Each of two scrubbing discs on a floor robot needs a guard round its outer half, to take knocks. One design serves both, 3,000 a year. Datum: the disc's axis and the underside of the plate above it.

- The disc is 280 mm in diameter.
- The floor is 90 mm below the plate, and 75 mm when the bristles are worn.
- On one disc a rubber skirt lies against the guard's outside, at a radius of 147 mm, from 72 to 224 degrees. Its M5 screws are 48 mm below the plate, at 80, 114, 148, 182 and 216 degrees. They enter the guard by 4.5 mm and must not reach the bristles.
- A snag can push on the lower edge with 1,600 N.
- Constantly wet with detergent.

A strip of S235 is laser-cut flat, rolled to an arc and welded under the plate. The skirt sets its outside at 147 mm radius. At 5 mm thick it clears the bristles by 2 mm and hides the screw tips, and the holes are tapped straight into it.

It hangs 62 mm down. That backs the screws and still leaves 13 mm to the floor when the bristles are worn. The arc runs from 66 to 250 degrees, past both ends of the skirt.

If 150 mm of arc shares a snag, the stress at the plate is 1,600 x 62 / (150 x 5² / 6) = 159 MPa, below yield, and the curve stiffens it further. On the disc without a skirt the five holes stay empty. The guard is tumbled, then powder-coated with its plate.

The part in CadQuery (millimetres):

```python
"""Disc guard. z = 0 is the floor under new bristles, and the plate's underside is at z = 90."""

import math
import cadquery as cq


def polar(radius, angle):
    return radius * math.cos(math.radians(angle)), radius * math.sin(math.radians(angle))


GUARD_R = 150
SCRUB_Z = 90
SCRUB_T = 5
GUARD_ARC = (66, 250)
SKIRT_SCREW_ANGLES = (80, 114, 148, 182, 216)
SKIRT_SCREW_Z = 42

radius = GUARD_R - 3 - SCRUB_T
thickness = SCRUB_T
start, end = GUARD_ARC
middle = (start + end) / 2
z0 = 28
z1 = SCRUB_Z
hole = 5

band = (
    cq.Workplane("XY", origin=(0, 0, z0))
    .moveTo(*polar(radius, start))
    .threePointArc(polar(radius, middle), polar(radius, end))
    .lineTo(*polar(radius + thickness, end))
    .threePointArc(polar(radius + thickness, middle), polar(radius + thickness, start))
    .close()
    .extrude(z1 - z0)
)

for angle in SKIRT_SCREW_ANGLES:
    screw_plane = cq.Plane(
        origin=(*polar(radius - 2, angle), SKIRT_SCREW_Z),
        xDir=(0, 0, 1),
        normal=(*polar(1, angle), 0),
    )
    band = band.cut(cq.Workplane(screw_plane).circle(hole / 2).extrude(thickness + 4))

result = band
```
